Pressed by a fingertip, this key on the side panel of a handheld instrument works a silicone dome through 0.9 mm and must still stand proud of the panel at the end of its stroke. Taking the panel's back face and the hole's centre as datum, the panel is 2 mm thick, its hole is 14.0 x 4.8 mm with 1.2 mm corners, and the dome's 3.8 mm plunger stands free at 0.55 mm behind the datum, to be held 0.25 mm further back so that the key does not rattle. Guard ridges beside the hole rise 1.6 mm above the panel and should stay the highest points, equal keys follow at 17 mm pitch lengthways, and ribs behind the panel come no nearer the centre than 4.3 mm above or below; 18,000 keys are made a year.

At 18,000 a year the key is injection moulded, in black PC-ABS. Its cap is 13.6 x 4.4 mm, 0.2 mm clear of the hole all round, and narrows slightly toward the top.

A flange 0.8 mm thick reaches 0.8 mm beyond the cap, so it catches 0.6 mm behind the panel and keeps the key in. The same 0.8 mm sets the dome back by the 0.25 mm asked for. At 15.2 x 6 mm the flange stays 1.8 mm from the next key's and clear of the ribs.

The cap stands 1.3 mm proud: under the guards at rest, and still 0.4 mm out when pressed. Two pockets from behind avoid a thick lump and leave 1.3 mm of top above them. They lie either side of the middle, where 3.6 mm of solid plastic meets the plunger. The top edge is rounded 0.8 mm for the finger.

The part in CadQuery (millimetres):

```python
"""Oblong key. z = 0 is the back of its flange, at rest 0.8 mm behind the panel's back face; the cap points to +z."""

import cadquery as cq

WALL = 2
KEY = (13.6, 4.4)
KEY_PROUD = 1.3
KEY_FLANGE = 0.8


def rounded(length, width, radius):
    return cq.Sketch().rect(length, width).vertices().fillet(radius).reset()


def oblong_plan(grow):
    return rounded(KEY[0] + 2 * grow, KEY[1] + 2 * grow, 1 + grow)


edge = 0.8
pockets = [
    rounded(3.8, 2.2, 0.6).moved(cq.Location(cq.Vector(side * 3.7, 0, 0)))
    for side in (1, -1)
]

key = (
    cq.Workplane("XY", origin=(0, 0, KEY_FLANGE))
    .placeSketch(
        oblong_plan(0),
        oblong_plan(-0.06).moved(cq.Location(cq.Vector(0, 0, WALL + KEY_PROUD))),
    )
    .loft()
    .faces(">Z")
    .edges()
    .fillet(edge)
)
flange = cq.Workplane("XY").placeSketch(oblong_plan(0.8)).extrude(KEY_FLANGE)
pocket_tools = (
    cq.Workplane("XY")
    .placeSketch(*pockets)
    .extrude(KEY_FLANGE + WALL, taper=1, combine=False)
)

result = key.union(flange).cut(pocket_tools)
```
